Design the hollow shaft that carries one end of a 26 kg tilting cradle at up to 333 rpm and takes 20 N m peak from a keyed hub; the axis must repeat within 5 arcseconds. Measured outward from the cradle's cheek face, two 50 x 80 x 16 angular-contact bearings with a 6 mm spacer sit from 20 to 58 mm, the 50 mm bore hub from 58 to 88 (key 6 x 6 x 20, centred at 72), then an M50 x 1.5 nut, 11 wide. The cheek has a 60 mm bore, six M6 screws coming through on an 80 mm circle, and a radial slot for a 6 mm dowel on that circle, 30° from a screw. The bearing carrier starts at 15 mm, with a 60 mm bore. A stationary 28 mm slip ring capsule reaches in from the outer end to 43 mm; its 13.6 mm hexagonal stub, ending at 29 mm, must turn with the shaft, and 7 mm plugs pass through to the cheek. Yearly need: 80.

Two precision bearings and a 5 arcsecond axis call for a ground steel shaft. I turn it from 42CrMo4 and grind journal, shoulder, spigot and flange face in one holding, so that they share one axis; reliefs at the shoulders let the wheel run out.

A 59.97 mm spigot, 5 long, centres it in the cheek. The 96 mm flange is 14 thick: it leaves 1 mm to the bearing carrier and gives the M6 screws a full thread. The dowel is pressed into it. A 59 mm land turns in the carrier's 60 mm bore as a non-contact seal and backs the first bearing.

The capsule sets the inside. A 31 mm bore clears it by 1.5 mm all round and leaves 9.5 mm of wall under the journal. At 31 to 39 mm a web with a broached 14 mm hexagon drives the stub with 0.4 mm of float and still passes the plugs. Beyond it a 24 mm bore takes the leads.

CAD program (build123d, mm):

```python
"""Trunnion."""

import math
from build123d import *

CHEEK_OUT = 152
HUB_PCD = 80
SPIGOT_D = 60
DOWEL_ANGLE = 30
BIG_BEARING = dict(bore=50, od=80, width=16, ball=8.7, balls=18)  # 7010, sealed
BIG_LAND = 59
BEARING_AT = 172
SPACER_L = 6
SECOND_BEARING_AT = BEARING_AT + BIG_BEARING["width"] + SPACER_L
HUB_AT = SECOND_BEARING_AT + BIG_BEARING["width"]
NUT_AT, TRUNNION_END = 240, 252
TRUNNION_FLANGE_D, TRUNNION_FLANGE_T, SPIGOT_L = 96, 14, 5
TRUNNION_WEB, TRUNNION_HEX = (183, 191), 14
BIG_KEY, BIG_KEY_AT = dict(w=6, length=20, sunk=3.5, hub=2.8), 224  # DIN 6885 A
BIG_SLIP = dict(d=28, length=70, flange=46, t=2.5, cap=11.5, lead=9, pcd=38, drive=TRUNNION_HEX - 0.4, stub=14)
RELIEF_W = 3
RELIEF_DEEP = 1.2
SLIP = 0.03
DOWEL_PRESS = 0.02
SEAT_RELIEF, SEAT_RELIEF_W = 0.8, 2  # grinding relief at a shoulder: on the diameter, and its width


def polar(d, angles):
    return [(d / 2 * math.cos(math.radians(a)), d / 2 * math.sin(math.radians(a))) for a in angles]


def circle_of(d, count, start=0):
    return polar(d, [start + k * 360 / count for k in range(count)])


def under(z):
    """The plane at z that looks down, with x kept."""
    return Plane(origin=(0, 0, z), x_dir=(1, 0, 0), z_dir=(0, 0, -1))


def chamfered(outline):
    """(radius, z) corners of an outline of (diameter, z) or (diameter, z, chamfer)."""
    flat, out = [Vector(p[0] / 2, p[1]) for p in outline], []
    for k, p in enumerate(outline):
        ends = [flat[k] + (flat[j % len(flat)] - flat[k]).normalized() * p[2] for j in (k - 1, k + 1)] if len(p) > 2 else [flat[k]]
        out += [(v.X, v.Y) for v in ends]
    return out


def half_section(outline):
    return Plane.XZ * Face(Wire.make_polygon(chamfered(outline)))


def holes(plane, points, d, depth):
    """Cutters for holes that go into a plane."""
    return [plane.location * Pos(*p) * Solid.make_cylinder(d / 2, depth, under(0)) for p in points]


def cut(*cutters):
    for group in cutters:
        add(group, mode=Mode.SUBTRACT)


TRUNNION_HOLES = circle_of(HUB_PCD, 6)
TRUNNION_DOWEL = polar(HUB_PCD, [DOWEL_ANGLE])


def nose_outline(d, shoulder, journal, nut, end):
    """A shaft from its bearing shoulder on: grinding relief, journal, hub seat, run-out and locknut thread."""
    s, root = math.copysign(1, end), d - 2 * RELIEF_DEEP
    return [(d - 0.6, shoulder), (d - 0.6, shoulder + 2 * s), (d, shoulder + 2 * s), (d, journal), (d - SLIP, journal), (d - SLIP, nut - RELIEF_W * s),
            (root, nut - RELIEF_W * s), (root, nut), (d, nut), (d, end, RELIEF_DEEP)]


def keyseat(d, key, z):
    return Solid.extrude(Plane(origin=(d / 2 - key["sunk"], 0, z), x_dir=(0, 0, 1), z_dir=(1, 0, 0)) * key_plan(key), (key["w"], 0, 0))


def key_plan(key):
    with BuildSketch() as plan:
        SlotOverall(key["length"], key["w"])
    return plan.face()


def hexagon(flats):
    return Face(Wire.make_polygon(circle_of(flats / math.cos(math.pi / 6), 6)))


LEAD_BORE, CAPSULE_BORE, SPIGOT_RELIEF_D = 24, BIG_SLIP["d"] + 3, SPIGOT_D - SEAT_RELIEF
WEB_FROM, WEB_TO = (u - CHEEK_OUT for u in TRUNNION_WEB)
TRUNNION = [(LEAD_BORE, -SPIGOT_L, 1), (SPIGOT_D - SLIP, -SPIGOT_L, 0.5), (SPIGOT_D - SLIP, -SEAT_RELIEF_W), (SPIGOT_RELIEF_D, -SEAT_RELIEF_W), (SPIGOT_RELIEF_D, 0),
            (TRUNNION_FLANGE_D, 0, 0.5), (TRUNNION_FLANGE_D, TRUNNION_FLANGE_T, 0.5), (BIG_LAND, TRUNNION_FLANGE_T), (BIG_LAND, BEARING_AT - CHEEK_OUT, 0.3),
            *nose_outline(BIG_BEARING["bore"], *(u - CHEEK_OUT for u in (BEARING_AT, HUB_AT, NUT_AT, TRUNNION_END))),
            (CAPSULE_BORE, TRUNNION_END - CHEEK_OUT, 1), (CAPSULE_BORE, WEB_TO), (TRUNNION_HEX, WEB_TO), (TRUNNION_HEX, WEB_FROM), (LEAD_BORE, WEB_FROM)]

with BuildPart() as trunnion:
    revolve(half_section(TRUNNION), Axis.Z)
    extrude(hexagon(TRUNNION_HEX).moved(Pos(0, 0, WEB_FROM)), WEB_TO - WEB_FROM, dir=(0, 0, 1), mode=Mode.SUBTRACT)  # drives the slip ring
    flange = Plane.XY.offset(TRUNNION_FLANGE_T)
    cut(holes(flange, TRUNNION_HOLES, 6, TRUNNION_FLANGE_T), holes(flange, TRUNNION_DOWEL, 6 - DOWEL_PRESS, TRUNNION_FLANGE_T))
    cut(keyseat(BIG_BEARING["bore"], BIG_KEY, BIG_KEY_AT - CHEEK_OUT))

result = trunnion.part
```
